A small rover looks out through a hole in its nose. This part sits between the camera's circuit board and the frame, and sets how far forward the lens stands.

- **Datum:** rear face of the frame's front crossmember, on the lens axis.
- **Crossmember:** 8 mm thick, 16 mm lens hole, four M2 threads on a 21 × 21 mm square.
- **Camera board:** 26 × 26 mm, 1.6 mm thick, 2.2 mm holes on the same square. Its lens holder is 14.6 mm across and points forward.
- **Lens:** its front edge is 21 mm ahead of the board's front face, and must stand 18 mm ahead of the datum.
- **Screws:** M2 × 10, from behind, through the board.
- **Load:** about 15 g of camera, in a fall of about 60 g.
- **Number:** 3 a year.

The lens needs 18 mm and the module gives 21, so the board must stand 21 - 18 = 3 mm behind the crossmember. A flat plate of 3 mm sheet does that with no machining of its thickness. Laser-cut 5052 suits three pieces a year.

The outline is 29 mm square, 1.5 mm beyond the board on each side, so the board's edge is backed all round. A 15.6 mm square window passes the lens holder with 0.5 mm to spare and leaves a rim 6.7 mm wide.

The four holes are 3 mm, as wide as the sheet is thick, which cuts cleanly. They are loose on M2 screws on purpose: the board's own 2.2 mm holes place the lens. The fall puts only 0.015 × 9.81 × 60 = 9 N on the plate. The M2 × 10 screws keep 10 - 1.6 - 3 = 5.4 mm in the crossmember.

CAD program (build123d, mm):

```python
"""Camera mount. z points forward: the board lies at z = 0, the crossmember's rear face (the datum) at z = 3."""

from build123d import *

CAMERA_W, CAMERA_HOLES, MOUNT_T, MOUNT_WINDOW = 26, 21, 3, 15.6
CUT = Mode.SUBTRACT


def corners(width, height):
    return [(i * width / 2, j * height / 2) for i, j in ((-1, -1), (1, -1), (1, 1), (-1, 1))]


def camera_mount_outline():
    with BuildSketch() as outline:
        RectangleRounded(CAMERA_W + 3, CAMERA_W + 3, 3)
        RectangleRounded(MOUNT_WINDOW, MOUNT_WINDOW, 2, mode=CUT)
        with Locations(*corners(CAMERA_HOLES, CAMERA_HOLES)):
            Circle(1.5, mode=CUT)
    return outline.sketch


with BuildPart() as mount:
    extrude(camera_mount_outline(), MOUNT_T)

result = mount.part
```
